Each of two mast columns on a warehouse robot needs a foot that joins it to a machined steel seat. The column's section is 190 × 61 mm; take its inner rear corner as the datum, x forward, y outward. It has M10 threads at (15, 14), (15, 47), (156, 50) and (176, 50). The seat has M12 threads at (−22, −2), (−22, 78), (202, 15) and (168, 91), and reaches from x −48 to 222 and y −37 to 111. It is 12 mm thick, and open under the M10 threads, which leaves room for screw heads. A drive belt passes down through both at x 27 to 113, y 23 to 53, and a sensor lead at (13, 30). A lift carriage comes down inside the column, at x 72 to 192 and y below −3, to 15 mm above the seat, where it lands on a buffer at (160, −15), 20 mm across and 15 mm high, and squeezes it. Braking loads the foot with 0.9 kN m fore and aft. The columns' spacing varies by a millimetre, yet must stay put once set. 600 a year.

The carriage comes down to 15 mm above the seat, so I make the foot a flat 15 mm plate and leave it open inward where the carriage lands. The same opening lets the belt through, with at least 3 mm to spare.

Fore and aft, the M12 bolts stand 207 mm apart on average: 900 N m / 0.207 m = 4.35 kN, or 2.2 kN a bolt. Behind the column that force acts 37 mm from the column's screws and bends the plate with 161 N m. Across the 107 mm left between the holes, this gives 40 MPa, which is easy for S235.

The bolt holes are 14.5 mm, so that the columns can shift by 1.25 mm each way. Two 10 mm dowels then fix the place. Their holes are reamed through foot and seat together, once the mast is bolted down. The plate is laser-cut, with plain through holes, so one part turned over serves the other column. Bolt holes are drilled in a jig.

CAD program (build123d, mm):

```python
"""Column foot. Open toward the robot's middle, where the carriage comes down on its buffer.

The column's inner rear corner lies at x = -328, y = 307, and z = 0 is halfway through the plate.
"""

import math
from build123d import *

Z = Vector(0, 0, 1)
CUT = Mode.SUBTRACT


def around(middle, size):
    return (middle - size / 2, middle + size / 2)


CLEAR = {3: 3.4, 4: 4.5, 5: 5.5, 6: 6.6, 8: 9, 10: 11, 12: 13.5}
WEB_T = 8
REAR_WEB_X = -376
MID_WEB_X = -114
SEAT_Y = (270, 418)
MAST_IN = 307
PORTS = [(-313, 321), (-313, 354), (-172, 357), (-152, 357)]
STOP_CHAMBER = ((-247, -236), (340, 363))
SENSOR_CHAMBER = ((-323, -307), (330, 345))
FOOT_T = 15
FOOT_BOLTS, FOOT_HOLE = [(-350, 305), (-350, 385), (-126, 322), (-160, 398)], 14.5  # ISO 273 coarse, which takes up the mast's width
FOOT_DOWELS, FOOT_DOWEL = [(-350, 345), (-200, 402)], (10, 26)  # reamed through foot and seat when the mast is bolted down
BELT_WINDOW = ((-304, -208), (312, 386))
STOP_LEAD, SENSOR_LEAD = (tuple(sum(span) / 2 for span in chamber) for chamber in (STOP_CHAMBER, SENSOR_CHAMBER))


def along(point, way, across=None):
    """The place whose z axis points that way."""
    return Location(Plane(origin=point, z_dir=way, x_dir=across))


def outline(points):
    """A face through corners (u, v) or (u, v, radius); "arc" before a point makes it the middle of an arc."""
    spots, legs = [p if p == "arc" else Vector(*p[:2]) for p in points], []
    for k, point in enumerate(points):
        if point == "arc":
            continue
        if points[k - 1] == "arc":
            legs.append(("via", spots[k]))
        elif len(point) > 2 and point[2]:
            back, on = (spots[k - 1] - spots[k]).normalized(), (spots[(k + 1) % len(spots)] - spots[k]).normalized()
            half = math.acos(back.dot(on)) / 2
            run, rise = point[2] / math.tan(half), point[2] / math.sin(half) - point[2]
            legs += [("to", spots[k] + back * run), ("via", spots[k] + (back + on).normalized() * rise), ("to", spots[k] + on * run)]
        else:
            legs.append(("to", spots[k]))
    edges, here, via = [], legs[0][1], None
    for kind, spot in legs[1:] + legs[:1]:
        if kind == "via":
            via = spot
        elif (spot - here).length > 1e-6:
            edges.append(Edge.make_three_point_arc(here, via, spot) if via is not None else Edge.make_line(here, spot))
            here, via = spot, None
    return Face(Wire(edges))


def on_plane(plane, sketch, span, mode=Mode.ADD):
    extrude(plane.offset(span[0]) * sketch, amount=span[1] - span[0], dir=plane.z_dir, mode=mode)


def along_z(sketch, span, mode=Mode.ADD):
    on_plane(Plane.XY, sketch, span, mode)


def bosses(points, way, d, length, mode=Mode.ADD):
    with Locations(*[along(p, way) for p in points]):
        Cylinder(d / 2, length, align=(Align.CENTER, Align.CENTER, Align.MIN), mode=mode)


def holes(points, way, d, depth):
    bosses(points, way, d, depth, CUT)


def at_z(z, points):
    return [(x, y, z) for x, y in points]


span, (rear, front), (inner, outer) = around(0, FOOT_T), (REAR_WEB_X + WEB_T, MID_WEB_X + 4), (SEAT_Y[0] + 8, SEAT_Y[1] - 2)
(start, end), (_, back) = BELT_WINDOW
with BuildPart() as foot:
    along_z(outline([(rear, inner, 8), (start, inner, 8), (start, back, 8), (end, back, 8), (end, MAST_IN, 8), (front, MAST_IN, 8), (front, outer, 8), (rear, outer, 8)]), span)
    for spots, d in ((PORTS, CLEAR[10]), (FOOT_BOLTS, FOOT_HOLE), (FOOT_DOWELS, FOOT_DOWEL[0]), ([SENSOR_LEAD], 9)):
        holes(at_z(span[0], spots), Z, d, FOOT_T)

result = foot.part
```
